The front edge of a robot's low plate, 256 mm wide and 1.5 mm thick, needs a guard that meets low obstacles first. The plate's underside is 5 mm above the floor, and it has countersunk holes for M2.5 screws from below, 5 mm behind its edge, at 35 and 105 mm to each side of the middle. Floor joints up to 3 mm high must pass under the guard, and flat items are slid in by hand over it, under motors that hang 27 mm above the floor, so it must end below 15 mm. The wheels can push it against an obstacle with 43 N before they slip; the site is indoors, and 20 are needed a year.

The guard should cover the plate's thin edge, slide off what it touches and hold threads. An acetal strip does all three, and at 20 a year it is sawn and milled with no special tooling.

It is 13 mm deep and 9.5 mm high. A rebate 3 mm high from below takes the plate and leaves a lip 2.3 mm thick in front of the edge. The lip hangs 1.5 mm below the plate, 3.5 mm above the floor, so a 3 mm joint passes. The top is at 13 mm, which keeps 14 mm open for the hand-loaded items.

The lip stands 0.2 mm ahead of the plate's edge. The countersunk heads centre the screws in the plate, so the 43 N doesn't close that gap and rests on the screws alone. Even one of them can take it: 43 N on the thread's section of 3.4 mm² is 13 MPa, and on 2.5 x 6.5 mm of acetal under 3 MPa on average. Only a harder knock, which shifts the guard on its screws, brings the lip to bear on the edge.

Over the rebate there are 6.5 mm of acetal, 14 turns of M2.5 thread. Each thread's mouth is chamfered by 0.4 mm, so that the countersunk head clamps the thin plate.

The model, in CadQuery:

```python
"""Bumper. Front face on y = 0, 2.5 mm ahead of the plate's edge; underside on z = 0, 3.5 mm above the floor. The low plate lies in its rebate.

BUMPER_Y and BUMPER_SCREW_Y are measured from the robot's front axle.
"""

import cadquery as cq

LOW_HALF = 128
FLUSH_ROOM = 0.4
BUMPER_Y, BUMPER_D, BUMPER_H, BUMPER_LIP, BUMPER_REBATE = -68, 13, 9.5, 2.3, 3
BUMPER_SCREWS_X, BUMPER_SCREW_Y = (-105, -35, 35, 105), -60.5


def flush_threads(body):
    """Their mouths are chamfered, so that the countersunk heads clamp the thin plate."""
    return (
        body.faces(">Z")
        .workplane(origin=(0, BUMPER_SCREW_Y - BUMPER_Y, BUMPER_H))
        .pushPoints([(x, 0) for x in BUMPER_SCREWS_X])
        .hole(2.5)
        .edges("%CIRCLE")
        .edges("<Z")
        .chamfer(FLUSH_ROOM)
    )


part = (
    cq.Workplane("YZ")
    .workplane(offset=-LOW_HALF)
    .polyline([
        (0, 0),
        (BUMPER_LIP, 0),
        (BUMPER_LIP, BUMPER_REBATE),
        (BUMPER_D, BUMPER_REBATE),
        (BUMPER_D, BUMPER_H),
        (0, BUMPER_H),
    ])
    .close()
    .extrude(2 * LOW_HALF)
)

result = flush_threads(part)
```
